- Two of these carry a 0.67 kg power strip between the rails of a 19-inch rack; 40,000 a year.
- Datum: the end face of the strip's aluminium body (44 mm high, 45 mm deep), its front and its mid-height.
- Rack side: M6 screws 14.3 mm outward from the end face, at mid-height and 15.875 mm above and below. The panel edge lies 23.05 mm outward; panel height is 43.65 mm.
- Body side: ports for 3.5 mm tapping screws, 17.5 mm above and below the middle, 25 mm behind the front.
- It must also press flat on two plastic pips 19.3 mm above and below the middle, 2.9 mm behind the front.
- Load: up to 150 N rearward when a plug is pushed home near this end.
- The same piece should serve left and right. Indoor use, visible from the front.

An angle does the job: one leg on the body's end, one flange on the rail. It is symmetrical about mid-height, so turning it over makes the other hand. At 40,000 a year it comes from a progressive die in DC01 steel, then is powder coated.

The thickness is 1.52 mm. With the whole 150 N on one ear and a lever of 13.5 mm from the leg to the rack screw, the stress is 2,030 / 16.3 = 124 MPa, below the 140 MPa at which this steel may start to yield. The rail behind the flange shortens that lever.

The inner bend radius is 1 mm, so the leg is flat from 2.5 mm behind the front and its face meets the tips of the pips. Three slots, 15.4 × 8 mm, give the M6 screws sideways and vertical play. Their inner ends stay 3.1 mm clear of the bend. The body holes are 3.9 mm.

The part in FreeCAD (millimetres):

```python
"""Rack ear, drawn end on from the brief's datum: x runs up the strip, y faces the front and z runs into the body, so outward is -z."""

import FreeCAD as App
import Part
from FreeCAD import Vector

LENGTH = 436.5
DEPTH = 45
PORT_X, PORT_Y = 17.5, -25
PORTS = [(-PORT_X, PORT_Y), (PORT_X, PORT_Y)]
PANEL_W, PANEL_H = 482.6, 43.65
EAR_T, EAR_BEND, EAR_CORNER, EAR_LEG_H, EAR_RAMP = 1.52, 1, 1.5, 42.4, 1
SLOT_L, SLOT_W, SLOT_SPAN, SLOT_PITCH = 15.4, 8, 463.2, 15.875
EAR_HOLE = 3.9
EAR_OUT = (PANEL_W - LENGTH) / 2


def both_halves(half):
    return half + [(-x, *rest) for x, *rest in reversed(half)]


def polygon_face(points):
    corners = [Vector(*p) for p in points]
    return Part.Face(Part.makePolygon(corners + corners[:1]))


def across_sheet(edge):
    return abs(edge.Length - EAR_T) < 1e-5


bend = EAR_T + EAR_BEND
x, root = PANEL_H / 2, EAR_LEG_H / 2

leg = Part.makeBox(EAR_LEG_H, DEPTH - bend, EAR_T, Vector(-root, -DEPTH, -EAR_T))
leg = leg.makeFillet(
    EAR_CORNER,
    [e for e in leg.Edges if across_sheet(e) and abs(e.CenterOfMass.y + DEPTH) < 1e-5],
)
for px, py in PORTS:
    leg = leg.cut(Part.makeCylinder(EAR_HOLE / 2, 3 * EAR_T, Vector(px, py, -2 * EAR_T)))

elbow = polygon_face(
    both_halves([(root, -bend, -EAR_T), (root, -bend, 0)])
).revolve(Vector(0, -bend, -bend), Vector(-1, 0, 0), 90)

slot_z = (LENGTH - SLOT_SPAN) / 2
r, reach = SLOT_W / 2, (SLOT_L - SLOT_W) / 2
top, bottom = slot_z + reach, slot_z - reach
slot_wire = Part.Wire([
    Part.LineSegment(Vector(r, 0, bottom), Vector(r, 0, top)).toShape(),
    Part.Arc(Vector(r, 0, top), Vector(0, 0, top + r), Vector(-r, 0, top)).toShape(),
    Part.LineSegment(Vector(-r, 0, top), Vector(-r, 0, bottom)).toShape(),
    Part.Arc(Vector(-r, 0, bottom), Vector(0, 0, bottom - r), Vector(r, 0, bottom)).toShape(),
])
slot = Part.Face(slot_wire).extrude(Vector(0, -EAR_T, 0))

flange = polygon_face(
    both_halves([(x, 0, -EAR_OUT), (x, 0, -bend - EAR_RAMP), (root, 0, -bend)])
).extrude(Vector(0, -EAR_T, 0))
flange = flange.makeFillet(
    EAR_CORNER,
    [e for e in flange.Edges if across_sheet(e) and abs(e.CenterOfMass.z + EAR_OUT) < 1e-5],
)
for i in (-1, 0, 1):
    flange = flange.cut(slot.translated(Vector(i * SLOT_PITCH, 0, 0)))

result = leg.multiFuse([elbow, flange]).removeSplitter()
Part.show(result)
```
